- Closes the rear of a gear chamber in a robot's elbow, round a hollow turning spindle. Grease in front must not leak back to the cables.
- Datum: a shoulder in the housing's bore, facing rearward. The bore is 232 mm behind it and 206 mm ahead; the shoulder has eight M5 threads on a 219 mm circle.
- Spindle: 95 mm ground track, rear end 11 mm behind the datum, turns ±200° at up to 70 rpm. Its lip seal is 95 × 115 × 10 mm.
- A pinion turns 17 mm ahead of the datum.
- A cable guard, 144 mm outside and 88 inside, sits against the part's rear, 12 mm behind the datum, with three M4 screws on a 130 mm circle.
- No load but grease pressure and the cables' rubbing.
- 3,000 a year.

This is a round, lightly loaded wall whose seats must run true to each other, so I turn it from 6061-T6 tube.

A 6 mm flange, 231 mm across, lies on the housing's shoulder and takes the M5 screws from behind. Ahead of it a 205.9 mm spigot, 8 mm long, centres the part in the 206 mm bore. Its groove holds an O-ring of 2 mm cord, squeezed to 1.6 mm. The spigot ends 9 mm short of the pinion.

The lip seal is pressed in from the rear, into a pocket 115 mm wide and 11 mm deep. A 2 mm lip with a 99 mm hole stops it and clears the spindle.

The hub round the pocket reaches back 12 mm to meet the cable guard. Its three M4 holes are blind, in 13 mm of metal, so grease can't creep out along the threads.

The part in build123d (millimetres):

```python
"""J4 partition. z runs forward along the spindle's axis; the brief's datum, the housing's shoulder, is at z = 170."""

import math
from collections import namedtuple
from build123d import *

Bolts = namedtuple("Bolts", "size length points seat way grip sunk kind", defaults=(0, "ISO4762"))  # way: the side of the seat that the heads are on


def polar(radius, angle, centre=(0, 0)):
    return centre[0] + radius * math.cos(math.radians(angle)), centre[1] + radius * math.sin(math.radians(angle))


def bolt_circle(diameter, count, start=0):
    return [polar(diameter / 2, start + 360 * k / count) for k in range(count)]


def box(x0, x1, y0, y1, radius=0):
    return [(x0, y0, radius), (x1, y0, radius), (x1, y1, radius), (x0, y1, radius)]


LEAD_IN = 0.5
METRIC = {3: (0.5, 3.4, 5.5, 6.5, 2.5), 4: (0.7, 4.5, 7, 8.5, 3), 5: (0.8, 5.5, 8.5, 9.5, 4), 6: (1, 6.6, 10, 11, 5),
          8: (1.25, 9, 13, 14.5, 6), 10: (1.5, 11, 16, 17.5, 8), 12: (1.75, 13.5, 18, 20, 10), 16: (2, 18, 24, 34, 14)}
PARTITION = [158, (144, 164), (231, 170), (205.9, 178)], [158, (115, 169), (99, 171), (194, 178)]
PARTITION_GROOVE = (202.8, 172.5, 175.3)
PARTITION_BOLTS = Bolts(5, 12, bolt_circle(219, 8, 22.5), 164, -1, 6)
WIRE_GUARD = [[148, (d, PARTITION[0][0])] for d in (144, 88)]
GUARD_BOLTS = Bolts(4, 16, bolt_circle(130, 3, 90), WIRE_GUARD[0][0], -1, PARTITION[0][0] - WIRE_GUARD[0][0], kind="ISO10642")


def outline(corners, inset=0.0):
    """A closed wire through corners (x, y, radius), moved inward by inset."""
    points, bends = [Vector(x, y) for x, y, _ in corners], []
    for k, (point, corner) in enumerate(zip(points, corners)):
        a, b = (point - points[k - 1]).normalized(), (points[(k + 1) % len(points)] - point).normalized()
        turn = math.atan2(a.cross(b).Z, a.dot(b))
        inward = Vector(-a.Y - b.Y, a.X + b.X).normalized()
        tip = point + inward * (inset / math.cos(turn / 2))
        radius = max(corner[2] - inset * math.copysign(1, turn), 0.5) if corner[2] else 0
        run = radius * math.tan(abs(turn) / 2)
        bends.append((tip - a * run, tip + inward * math.copysign(radius / math.cos(turn / 2) - radius, turn), tip + b * run, radius, a))
    edges = []
    for before, bend in zip(bends[-1:] + bends, bends):
        assert (bend[0] - before[2]).dot(bend[4]) > 1e-6, f"the radii overlap near {bend[0]}"
        edges += [Edge.make_line(before[2], bend[0])] + ([Edge.make_three_point_arc(*bend[:3])] if bend[3] else [])
    return Wire(edges)


def revolved(plane, corners):
    """A solid of revolution about the plane's normal, from corners (radius, height, fillet)."""
    return plane * Solid.revolve(Plane.XZ * Face(outline([(*c, 0)[:3] for c in corners])), 360, Axis.Z)


def cut(*solids):
    add(list(solids), mode=Mode.SUBTRACT)


def spot(plane, point, level=0, way=1):
    """The plane moved to a point and a level on it; way -1 turns it over."""
    return Plane(plane.from_local_coords((*point, level)), plane.x_dir, plane.z_dir * way)


def contour(steps, inside=False, lead=LEAD_IN):
    """Points (radius, level) along turned steps, with a lead-in on every corner that stands out."""
    way, start, points = -1 if inside else 1, steps[0], []
    radii = [-way * math.inf, *(d / 2 for d, _ in steps[1:]), -way * math.inf]
    for before, r, after, (_, end) in zip(radii, radii[1:], radii[2:], steps[1:]):
        first, last = (way * (r - other) > 1.5 * lead and end - start > 2.5 * lead > 0 for other in (before, after))
        points += [(r - way * lead, start), (r, start + lead)] if first else [(r, start)]
        points += [(r, end - lead), (r - way * lead, end)] if last else [(r, end)]
        start = end
    return points


def half_section(outside, inside=None, lead=LEAD_IN):
    """The sketch that a turned piece is revolved from."""
    bore = contour(inside, True, lead) if inside else [(0, outside[0]), (0, outside[-1][1])]
    return Plane.XZ * Face(Wire.make_polygon(contour(outside, lead=lead) + bore[::-1]))


def hoop(inner, outer, z0, z1, plane=Plane.XY):
    return revolved(plane, box(inner / 2, outer / 2, z0, z1))


def relief(diameter, start, end):
    cut(hoop(diameter, diameter + 4, start, end))


def blind(plane, diameter, depth, drill, run_out):
    """A tapped or reamed hole below the plane, with the drill's run-out and point."""
    point = depth + run_out + drill / 2 * math.tan(math.radians(20))
    return revolved(plane, [(0, -point), (drill / 2, -depth - run_out), (drill / 2, -depth), (diameter / 2, -depth), (diameter / 2, 0), (0, 0)])


def tap(plane, points, size, depth, level=0, way=1):
    pitch = METRIC[size][0]
    cut(*[blind(spot(plane, p, level, way), size, depth, size - pitch, 2 * pitch) for p in points])


def tapped(bolts, plane=Plane.XY):
    """The threads that a set of screws goes into."""
    tap(plane, bolts.points, bolts.size, bolts.length - bolts.grip + 1.5 * METRIC[bolts.size][0], bolts.seat - bolts.way * bolts.grip, bolts.way)


def cleared(bolts, plane=Plane.XY):
    """The holes that a set of screws passes, with counterbores or countersinks."""
    hole, wide = METRIC[bolts.size][1] / 2, METRIC[bolts.size][3] / 2
    if bolts.kind == "ISO10642":
        head = [(hole, hole - 1.12 * bolts.size), (1.12 * bolts.size, 0), (0, 0)]
    else:
        head = [(hole, 0), (wide, 0), (wide, bolts.sunk), (0, bolts.sunk)] if bolts.sunk else [(hole, 0), (0, 0)]
    cut(*[revolved(spot(plane, p, bolts.seat, bolts.way), [(0, -bolts.grip), (hole, -bolts.grip), *head]) for p in bolts.points])


def turned_piece(outside, inside=None, *bolts, groove=None):
    """A turned ring or tube, with the holes of its screws and an O-ring's groove."""
    with BuildPart() as piece:
        revolve(half_section(outside, inside), Axis.Z)
        for screws_through in bolts:
            cleared(screws_through)
        if groove:
            relief(*groove)
    return piece.part


with BuildPart() as partition:
    add(turned_piece(*PARTITION, PARTITION_BOLTS, groove=PARTITION_GROOVE))
    tapped(GUARD_BOLTS)

result = partition.part
```
